A 38 kg battery, 480 mm wide, 300 mm long and 220 mm high, stands on a robot's steel deck. Design what it stands on, and what stops it going forward; other parts hold it down and from behind.

Put zero on the deck, under the middle of the battery, with y to the rear. The deck has M6 threads at (±251, −50) and (±251, 120), and a 400 × 220 mm service window centred at y 30, which must be covered in use. A strap's legs come down at the battery's sides from y 25 to 75. Feet of other frames start at x ±268. The battery is slid in from behind, by one or two people.

Hitting a kerb gives 3 g forward, about 1.1 kN. Damp and dust get in. We build 200 a year.

The battery slides in from behind, so the tray needs a smooth floor, a stop in front and nothing at the back. One bend in 3 mm S235 gives both, and powder coat keeps the damp off.

The floor is 480 mm wide and ends 1 mm short of the battery's back, so the part behind can close up to the battery. It covers the service window; with the tray unscrewed, the window is free.

The lip stands 50 mm high with 0.5 mm of play. If the whole 1.1 kN pressed on its upper edge, the bend would see 1,120 × 48.5 / 720 mm³ = 75 MPa.

Four ears of 26 × 30 mm carry the screws outside the battery, so their heads don't block its way in. They end at x 264, short of the frame feet, and lie ahead of and behind the strap's legs.

The part in FreeCAD (millimetres):

```python
"""Battery tray. The battery slides on it against its lip."""

import math

import FreeCAD as App
import Part
from FreeCAD import Vector

SIDES = (1, -1)  # left, right
CLEAR = {3: 3.4, 4: 4.5, 5: 5.5, 6: 6.6, 8: 9, 10: 11}
BATTERY_Y = 350
BATTERY = (480, 300, 220)
TRAY_T = 3
TRAY_LIP = 50
TRAY_EAR = (26, 30)
TRAY_SCREWS = [(side * 251, y) for side in SIDES for y in (300, 470)]


def folded(middle, thickness):
    """The section of a sheet that is bent along this middle line, with an inside radius of one thickness."""
    (front, top), (_, level), (back, _) = middle
    half = thickness / 2
    outer_y, inner_y = front - half, front + half
    low, high = level - half, level + half
    # both arcs of the bend share this centre
    cy, cz = inner_y + thickness, high + thickness

    def arc(radius):
        d = radius * math.sqrt(0.5)
        return Part.Arc(Vector(0, cy - radius, cz), Vector(0, cy - d, cz - d), Vector(0, cy, cz - radius)).toShape()

    outside = [Vector(0, cy, low), Vector(0, back, low), Vector(0, back, high), Vector(0, cy, high)]
    lip = [Vector(0, inner_y, cz), Vector(0, inner_y, top), Vector(0, outer_y, top), Vector(0, outer_y, cz)]
    edges = [arc(2 * thickness), *Part.makePolygon(outside).Edges, arc(thickness), *Part.makePolygon(lip).Edges]
    return Part.Face(Part.Wire(edges))


def holes(diameter, places):
    """Round holes through the ears."""
    return [Part.makeCylinder(diameter / 2, TRAY_T + 2, Vector(x, y, -1)) for x, y in places]


front, ears = -(BATTERY[1] + TRAY_T) / 2 - 0.5, [(x, y - BATTERY_Y) for x, y in TRAY_SCREWS]
section = folded([(front, TRAY_LIP), (front, TRAY_T / 2), (BATTERY[1] / 2 - 1, TRAY_T / 2)], TRAY_T)
section.translate(Vector(-BATTERY[0] / 2, 0, 0))
tray = section.extrude(Vector(BATTERY[0], 0, 0))

plates = []
for x, y in ears:
    plate = Part.makeBox(*TRAY_EAR, TRAY_T, Vector(x - TRAY_EAR[0] / 2, y - TRAY_EAR[1] / 2, 0))
    # only the outer corners show, the inner ones lie within the sheet
    corners = [e for e in plate.Edges if e.BoundBox.ZLength > TRAY_T / 2 and abs(e.CenterOfMass.x) > abs(x)]
    plates.append(plate.makeFillet(2, corners))

tray = tray.multiFuse(plates).cut(Part.makeCompound(holes(CLEAR[6], ears))).removeSplitter()

result = tray
Part.show(result)
```
